- Lies under the screw heads that hold a thin gear cup to a robot's wrist.
- The cup's boss is 23 mm across and 2.5 mm thick, with an 11 mm bore.
- Six M3 cap screws on a 17 mm circle; heads 5.5 mm across.
- Two 3 mm dowels on an 18 mm circle, between the screws, carry the torque of 18 N m, which reverses. They end 0.2 mm below the boss's face and must not creep out.
- A 4.8 mm shaft turns in the middle.
- Free height above the boss: 16 mm, screw heads included.
- Greased, closed space. 200 a year.

Screw heads straight on a 2.5 mm boss would press it in six spots. A flat ring spreads the clamping over the whole face. It matches the boss, 23 mm outside and 11.2 inside, so the 5.5 mm heads lie fully on it with about 0.2 mm to spare at both edges.

It has holes for the screws only. Over the dowels it stays solid, and so keeps them in.

I make it 2.5 mm thick, as stiff a plate as the boss itself; with the heads it takes 5.5 of the 16 mm. S355 bears the pressure under the heads, and its outline is a quick laser cut. The six 3.2 mm holes are drilled, to lie true to the screws with 1.3 mm of metal beside them. Tumbling takes off the burrs that would lift it from the boss, and zinc keeps it from rusting in stock.

The model, in CadQuery:

```python
"""J5 ring."""

import cadquery as cq

# strain-wave component set with a plain wave generator
BOSS, BORE, BOSS_PCD, BOSS_SCREW = 23, 11, 17, 3
CUP_SCREWS = 6
CLAMP_T = 2.5  # the rings under the flexsplines' screws, which also keep the dowels in

result = (
    cq.Workplane("XY")
    .circle(BOSS / 2)
    .circle(BORE / 2 + 0.1)
    .extrude(CLAMP_T)
    .cut(
        cq.Workplane("XY")
        .polarArray(BOSS_PCD / 2, 0, 360, CUP_SCREWS)
        .circle((BOSS_SCREW + 0.2) / 2)
        .extrude(CLAMP_T)
    )
)
```
